Each end of an oven door needs a plate that closes it, carries its hinge bush and stops it when open. The datum is the door's lower front edge, with depth into the door and height up its face. The door is 32 mm deep and 186 mm high, with a heel sloping to 22 mm below datum at the back. It turns on an axis at 13 mm depth and 3 mm height, in a knurled bush of 13.08 mm. Rivets for the inner pan sit 20 mm deep, at 35 and 160 mm height. A fixed 3 mm stop touches the shut door's back and crosses the plate's path only above 62 mm. The door leans back 15° when shut and must halt after 105°, with up to 340 N on one plate's stop. Below the axis lie a fixed sill, whose rear edge is 15 mm behind it and 27 mm down and which falls 24° toward the front, and a shelf 71 mm down. 1,200 are needed yearly.

The fixed stop that holds the shut door can also hold the open one, if the plate reaches behind it. So the plate's back runs out into a quadrant of 60 mm radius about the hinge, ending in a hook 14 mm wide. The quadrant passes 2 mm under the stop's wide part. At 105° the hook meets the stop's rear face.

The plate is 2 mm 430 stainless, laser-cut flat with no bends, so one part serves both ends. The neck beside the hook is narrowest, about 12 mm. There 340 N at a 12.5 mm arm gives about 90 MPa in bending and 10 in tension, half of the steel's yield.

A slanted lower edge clears the sill's rear edge by about 3 mm, and the hook clears the shelf by about 6 mm. The 13 mm bush hole is cut small and reamed, because a press fit needs a truer hole than the laser leaves. Corners are rounded to 2 mm.

CAD program (OpenSCAD, mm):

```openscad
// End plate. Its back runs out into a quadrant stay, whose hook lies behind the door stop when the door is level.

$fn = 96;

SKIN = 1;
HEAVY = 2;
PLATE = 3;
LEAN = 15;
DOOR_H = 186;
DOOR_T = 32;
HEEL = 22;
HEEL_LIP = 12;
BACK_RIVET_Y = 20;
BACK_RIVET_ZS = [35, 160];
PIVOT_Y = 13;
PIVOT_Z = 3;  // up at the crease and well in front of the door's weight, which holds it shut
BUSH_D = 13;
STAY_R = 60;  // the quadrant stay on each end plate
HOOK_H = 14;
HOOK_W = 14;
RIVET_HOLE = 4.2;
DOOR_OPEN = 90 + LEAN;

back = DOOR_T - PIVOT_Y;
face = back + PLATE;
root = sqrt(pow(STAY_R, 2) - pow(face, 2));
turn = -DOOR_OPEN;
hook = [
    for (p = [[face + HOOK_W, root - 2], [face + HOOK_W, root + HOOK_H], [face, root + HOOK_H], [face, root]])
        [PIVOT_Y + p[0] * cos(turn) - p[1] * sin(turn), PIVOT_Z + p[0] * sin(turn) + p[1] * cos(turn)]
];
start = [DOOR_T, PIVOT_Z + sqrt(pow(STAY_R, 2) - pow(back, 2))];

// rim of the stay, from the root of the hook up to the back
rim_from = atan2(root, face) + turn;
rim_to = acos(back / STAY_R);
rim_steps = 96;
rim = [
    for (i = [1 : rim_steps - 1])
        let (a = rim_from + (rim_to - rim_from) * i / rim_steps)
            [PIVOT_Y + STAY_R * cos(a), PIVOT_Z + STAY_R * sin(a)]
];

// rounds inner corners, then outer ones
module fillet(r) {
    offset(r = r) offset(delta = -r)
        offset(r = -r) offset(delta = r)
            children();
}

module plate() {
    fillet(2 * SKIN)
        polygon(concat(
            [start, [DOOR_T, DOOR_H], [0, DOOR_H], [0, 0], [DOOR_T, -HEEL], [DOOR_T, HEEL_LIP - HEEL]],
            hook,
            rim
        ));
}

module holes() {
    translate([PIVOT_Y, PIVOT_Z])
        circle(d = BUSH_D);
    for (z = BACK_RIVET_ZS)
        translate([BACK_RIVET_Y, z])
            circle(d = RIVET_HOLE);
}

rotate([90, 0, 90])
    linear_extrude(height = HEAVY, center = true)
        difference() {
            plate();
            holes();
        }
```
